Ahead of each wheel of a workshop rail cart, a steel post ends 40 mm above the rail, and this part closes most of the remaining gap to push bolts, swarf and rags off the rail head. The post's flat front is 70 mm wide and centred on the rail. It has two 9 mm holes for M8 bolts, 36 mm apart and 64 mm above the rail. The rail head is 51 mm wide, and the cart's end can wander about 6 mm to either side. The part must survive oil, and must give way rather than jam if it meets something fixed. The cart runs at about 21 m/min. Yearly need: 160.

Something that must yield, stand oil and never score the rail points to rubber, and NBR resists oil. I cut it from 10 mm sheet, since a flat shape needs no mould.

It is 70 mm wide, like the post. The rail head and its wander take 51 + 2 x 6 = 63 mm, so the whole head stays covered. The lower edge runs 10 mm above the rail, low enough to catch loose bolts without dragging. That leaves 30 mm of rubber free below the post to bend back.

The height is 72 mm. With the holes 54 mm above the lower edge, 18 mm of rubber remains above their centres, so the bolts do not tear out at the top. The holes are 9 mm for the M8 bolts, and the corners are rounded to 3 mm.

The part in FreeCAD (millimetres):

```python
"""Sweeper tip, drawn lying flat. Origin: the middle of its lower edge, 10 above the rail; y is up, and z runs through the rubber."""

import FreeCAD as App
import Part
from FreeCAD import Vector

POST_W = 70
TIP_H = 72
TIP_T = 10
TIP_PITCH = 36
TIP_BOLT = 54
CLEAR = {3: 3.2, 4: 4.5, 5: 5.5, 6: 6.6, 8: 9, 10: 11, 12: 13.5, 16: 17.5, 20: 22}

tip = Part.makeBox(POST_W, TIP_H, TIP_T, Vector(-POST_W / 2, 0, 0))
corners = [e for e in tip.Edges if e.BoundBox.ZLength > TIP_T / 2]
tip = tip.makeFillet(3, corners)

for x in (-TIP_PITCH / 2, TIP_PITCH / 2):
    tip = tip.cut(Part.makeCylinder(CLEAR[8] / 2, TIP_T + 2, Vector(x, TIP_BOLT, -1)))

result = tip
Part.show(result)
```
